This pinion belongs to a free-running gear in a servo's fast end. It turns at about 4,080 rpm on a hardened steel journal, 2.985 mm across, which itself turns at 325 rpm the same way.

Take the lower bush's thrust face as z = 0. A shaft collar, 3.6 mm across, lies above at z = 2.75 and can lift by 0.2 mm; a 0.15 mm fillet joins it to the journal. A wheel 1 mm wide is to be fixed on the pinion from z = 0 to 1.0 and brings 0.11 N·m at stall. Its hole will be cut to suit, and its press fit will close the pinion's bore there by about 0.01 mm.

The pinion drives a gear of module 0.3, 41 teeth, shift −0.45 and 20° pressure angle, with centres of 8.4 mm, lying from z = 1.35 to 2.65. Grease is the only lubricant. We make 5,000 a year.

Module and centres give 56 teeth in all, so the pinion has 15. A shift of +0.45 matches the wheel and thickens the tooth roots. The root diameter is 4.02 mm, which leaves 0.5 mm of metal round the bore.

The bore runs on hard steel, so it must be hard and ground itself. I turn, bore, hob and case-harden 16MnCr5, then grind bore and wheel seat. The bore is 3.01 mm: the pressed wheel closes it to about 3.00, for 0.015 mm of running play at that end. The other end keeps 0.025 mm. Both edges are chamfered by 0.2 mm: the upper one clears the collar's fillet and leaves a ring 0.095 mm wide to bear on the collar, enough for spur gears, which bring no thrust.

The length is 2.75 mm, the full space between the thrust faces.

Over the first millimetre the teeth are shortened to 4.77 mm diameter. They carry the wheel in a toothed hole, with the full teeth as its shoulder. The remaining 1.75 mm of full teeth covers the driven gear.

The part in CadQuery (millimetres):

```python
"""First pinion."""

import math
import cadquery as cq

SEAT_LEAD = 0.2


class Gear:
    def __init__(self, module, teeth, shift, thinning, topping=0):
        self.module = module
        self.teeth = teeth
        self.shift = shift
        self.thinning = thinning  # gives the backlash
        self.topping = topping  # keeps a land on the tips


PRESSURE_ANGLE = 20
FIRST_PINION = Gear(0.3, 15, 0.45, 0.01)
STUB_LEAD = 0.1


def tip_radius(gear):
    return gear.module * (gear.teeth / 2 + gear.shift + 1) - gear.topping


def root_radius(gear):
    return gear.module * (gear.teeth / 2 + gear.shift - 1.25)


def stub_radius(pinion):
    """The end of a pinion that carries its wheel has its teeth shortened by one module."""
    return pinion.module * (pinion.teeth / 2 + pinion.shift)


BUSH_BORE = 3
FIRST_FACE = 1
FIRST_LENGTH = 2.75
FIRST_BORE = BUSH_BORE + 0.01  # ground over size: the pressed wheel closes the thin pinion to the bushes' bore


def polar(radius, angle):
    return radius * math.cos(math.radians(angle)), radius * math.sin(math.radians(angle))


def flank(gear, inner, outer, thinning):
    """Points (radius, degrees from the tooth's middle) on one involute flank, from the radius inner or the base circle outward."""
    module, teeth, shift = gear.module, gear.teeth, gear.shift
    alpha, pitch = math.radians(PRESSURE_ANGLE), module * teeth / 2
    base = pitch * math.cos(alpha)
    half = (module * (math.pi / 2 + 2 * shift * math.tan(alpha)) - thinning) / (2 * pitch) + math.tan(alpha) - alpha
    first, last = (math.sqrt(max((r / base) ** 2 - 1, 0)) for r in (inner, outer))
    rolls = [math.sqrt(first**2 + (last**2 - first**2) * k / 4) for k in range(5)]
    return [(base * math.hypot(1, t), math.degrees(half - t + math.atan(t))) for t in rolls]


def toothed_outline(gear):
    """Involute teeth between root and tip; one tooth lies on +x."""
    inner, outer, step = root_radius(gear), tip_radius(gear), 360 / gear.teeth
    side = flank(gear, inner, outer, gear.thinning)
    (start, foot), (_, crest) = side[0], side[-1]
    outline = cq.Workplane("XY").moveTo(*polar(inner, -foot))
    for middle in (k * step for k in range(gear.teeth)):
        rising = [polar(r, middle - a) for r, a in side]
        falling = [polar(r, middle + a) for r, a in reversed(side)]
        if start > inner + 1e-6:
            outline = outline.lineTo(*rising[0])
        outline = (
            outline.spline(rising[1:], includeCurrent=True)
            .threePointArc(polar(outer, middle), polar(outer, middle + crest))
            .spline(falling[1:], includeCurrent=True)
        )
        if start > inner + 1e-6:
            outline = outline.lineTo(*polar(inner, middle + foot))
        outline = outline.threePointArc(polar(inner, middle + step / 2), polar(inner, middle + step - foot))
    return outline.close()


def end_chamfer(radius, z, size, way):
    """The ring that breaks the tips of teeth at an end which faces up (way 1) or down (-1)."""
    return (
        cq.Workplane("XZ")
        .polyline([(radius - 2 * size, z + way * size), (radius + size, z - 2 * way * size), (radius + size, z + way * size)])
        .close()
        .revolve(360, (0, 0, 0), (0, 1, 0))
    )


def pinion_teeth(gear, length, stub):
    """From z = 0 over the length stub the teeth are shortened, to go into the wheel."""
    return (
        toothed_outline(gear)
        .extrude(length)
        .cut(cq.Workplane("XY").circle(tip_radius(gear) + 1).circle(stub_radius(gear)).extrude(stub))
        .cut(end_chamfer(stub_radius(gear), 0, STUB_LEAD, -1))
    )


pinion = (
    pinion_teeth(FIRST_PINION, FIRST_LENGTH, FIRST_FACE)
    .faces(">Z")
    .workplane(origin=(0, 0, 0))
    .hole(FIRST_BORE)
    .edges("%CIRCLE")
    .edges(cq.selectors.RadiusNthSelector(0))
    .chamfer(SEAT_LEAD)
)

result = pinion
```
